We need a mount for the autopilot in a small drone, between two upright plates whose inner faces are 60 mm apart. Each plate is 1.5 mm thick and has slots 14.2 mm long and 1.7 mm high, from 47.9 mm above the ground line, centred at stations 311 and 387 behind the nose. The autopilot is 45 × 95 mm, weighs 73 g, is centred at station 350 and sits on two foam pads of 42 × 14 mm. Below it lies a speed controller, 27 × 55 mm, centred at station 351 and 8 mm left of the middle; it must lift out upward once the autopilot is off. A control receiver of 13 × 22 mm and 3 g goes 20 mm left, at station 410. Landing shocks reach 10 g, and 6,000 a year are wanted.

Since the speed controller must come up through it, the deck is a frame rather than a plate. I cut it by laser from 1.5 mm birch plywood, which fits the slots in the uprights directly.

Two cross bars, each 14 mm wide, end in tabs that pass through the 1.5 mm plates, 63 mm over all. They lie right under the foam pads. At 10 g the autopilot weighs 7.2 N, or 3.6 N a bar; spread over the pad's 42 mm that is 35 N mm, and about 7 MPa in the wood. Side rails 5 mm wide join the bars and keep them square during assembly. The opening between them is 50 × 62 mm, enough for the 27 × 55 mm controller in its offset place.

A tongue 13 mm wide runs back from the rear bar to station 421 and carries the receiver, which saves a separate bracket.

The part in FreeCAD (millimetres):

```python
"""Autopilot deck. A frame, through which the speed controller goes in; behind it is the receiver's shelf.

x runs left from the middle, y back from the nose; z = 0 is the deck's underside, 48 above the ground line.
"""

import FreeCAD as App
import Part
from FreeCAD import Vector

THIN_PLY = 1.5
CENTRE_X = 30
DECK_TABS = (311, 387)
TAB_L = 14
DECK_RAIL = 5
RECEIVER, RECEIVER_AT = (13, 22, 6), (20, 410)


def plate(x, y, width, length, radius=0):
    """A plate of thin ply, centred on x, from y backwards, with its corners rounded."""
    box = Part.makeBox(width, length, THIN_PLY, Vector(x - width / 2, y, 0))
    if radius:
        box = box.makeFillet(radius, [e for e in box.Edges if e.BoundBox.ZLength > THIN_PLY / 2])
    return box


(front, rear), (x, y) = DECK_TABS, RECEIVER_AT
frame = plate(0, front, 2 * CENTRE_X, rear - front)
window = plate(0, front + TAB_L / 2, 2 * (CENTRE_X - DECK_RAIL), rear - front - TAB_L, 3)
tabs = [plate(0, tab - TAB_L / 2, 2 * (CENTRE_X + THIN_PLY), TAB_L) for tab in DECK_TABS]
shelf = plate(x, rear, RECEIVER[0], y + RECEIVER[1] / 2 - rear, 2)
deck = frame.cut(window).multiFuse(tabs + [shelf]).removeSplitter()

result = deck
Part.show(result)
```
